Seven of these carry the field of a magnetic gripper into the sheet: 4200 a year. Measure from the face that touches the sheet, Z = 0, with Y along the strip.

Each sits in a slot of an aluminium shoe, 3.9 x 46.0 with 0.8 corner radius, neighbours 7.7 apart. The shoe's floor ends at Z = 2.9, where a 51.6 x 47.2 cavity with 2.25 corner radius begins. The strip goes in from that side and must not fall through. From |Y| = 21 outward, a frame presses down at Z = 3.6. Between, a magnet pole with a sole of up to 5.2 x 40.6 lands at every switching. Pins of 1.5 mm come in from both ends at Z = 1.75 and reach to |Y| = 20; they must not fix the height.

A sheet pulls down with 190 N per strip, and the pole pulls up with 197 N. Oil and scale are normal.

The strip is part of the magnetic circuit, so it is mild steel, milled from flat bar and nickel-plated against rust. Both pole faces are ground, since an air gap at either costs force.

The lower part is 3.8 x 45.9 mm, a free fit in the slot. On top, a head of 5.2 x 46.9 mm, 0.7 thick, rests on the shoe's floor and takes the sheet's pull without relying on glue. It is as wide as the widest pole's sole and leaves 2.5 mm to the next head. Its 2.2 mm corners clear the cavity's corners at the two outermost places.

When the pole lifts, the frame holds the strip at its ends only. With 197 N spread over the 42 mm between them, the moment is 197 x 42 / 8 = 1034 N mm. On a section modulus of about 8.8 mm³ that is 117 MPa, half of yield.

The pin holes are 1.7 mm, so the pins are potted with play and the head alone sets the height.

CAD program (CadQuery, mm):

```python
"""Pole strip."""

import cadquery as cq

NOSE_D = 50
STRIP_T = 3.8
STRIP_L = 45.9
STRIP_R = 0.8  # the corner that a 1.5 cutter leaves in the strips' seats
PIN_Z = 1.75
STRIP_H, FLOOR_Z = 3.6, 2.9
STRIP_HEAD_W, STRIP_HEAD_L, STRIP_HEAD_R = 5.2, 46.9, 2.2
PIN_L = 5
PIN_POT_D = 1.7
PIN_POT_L = PIN_L - (NOSE_D - STRIP_L) / 2 + 0.3

strip = (
    cq.Workplane("XY")
    .box(STRIP_T, STRIP_L, FLOOR_Z, centered=(True, True, False))
    .edges("|Z")
    .fillet(STRIP_R)
)

# Head and pin holes
head = (
    cq.Workplane("XY", origin=(0, 0, FLOOR_Z))
    .box(STRIP_HEAD_W, STRIP_HEAD_L, STRIP_H - FLOOR_Z, centered=(True, True, False))
    .edges("|Z")
    .fillet(STRIP_HEAD_R)
)
pin_hole = (
    cq.Workplane("XZ", origin=(0, STRIP_L / 2, PIN_Z))
    .circle(PIN_POT_D / 2)
    .extrude(PIN_POT_L)
)
strip = strip.union(head).cut(pin_hole).cut(pin_hole.mirror("XZ"))

result = strip
```
